At each end of a cutting machine's track, an inductive switch on the moving truck must see a steel target before the truck meets its buffer. Measured from the rail's centre line and the top of the track bed, the 12 mm switch passes 70 mm to the side with its face 62 mm up; it senses steel within 4 mm. It must trip 60 mm before the buffer and stay tripped up to it. The rail's foot can reach out to 49.75 mm. The bed's top wall is 16 mm thick, with two M6 threads 66 mm from the centre line and 50 mm apart along the track; their middle lies 20 mm short of where the switch stands when the truck meets its buffer. Iron dust and spatter fall here, and 240 targets are needed a year.

The target only has to be steel, in the right place and hard to bend, so it is a solid block sawn from bright S235 flat bar. A folded bracket would be lighter, but a kick could bend it out of the switch's range. A height of 60 mm leaves a 2 mm gap, half the sensing range. It is 80 mm long: 60 mm for the travel that must stay tripped and 20 mm to spare. Centred on the threads, its 30 mm width runs from 51 to 81 mm, which clears the rail's foot by 1.25 mm at its widest setting and covers the whole switch. Two countersunk M6 holes run through the full height, so no screw head stands up toward the switch. The block is blackened against rust.

CAD program (CadQuery, mm):

```python
"""Track flag. x starts at its own middle, 66 mm out from the rail's centre line; y runs along the track, z up from the bed's top."""

import cadquery as cq

CLEAR = {3: 3.4, 4: 4.5, 5: 5.5, 6: 6.6, 8: 9, 10: 11, 12: 13.5, 16: 17.5}
FLAG_W = 30
FLAG_L = 80
FLAG_SCREWS = (-25, 25)
TRACK_FLAG_H = 60

result = (
    cq.Workplane("XY")
    .box(FLAG_W, FLAG_L, TRACK_FLAG_H, centered=(True, True, False))
    .faces(">Z")
    .workplane(origin=(0, 0, TRACK_FLAG_H))
    .pushPoints([(0, y) for y in FLAG_SCREWS])
    .cskHole(CLEAR[6], 2 * 1.12 * 6, 90)
)
```
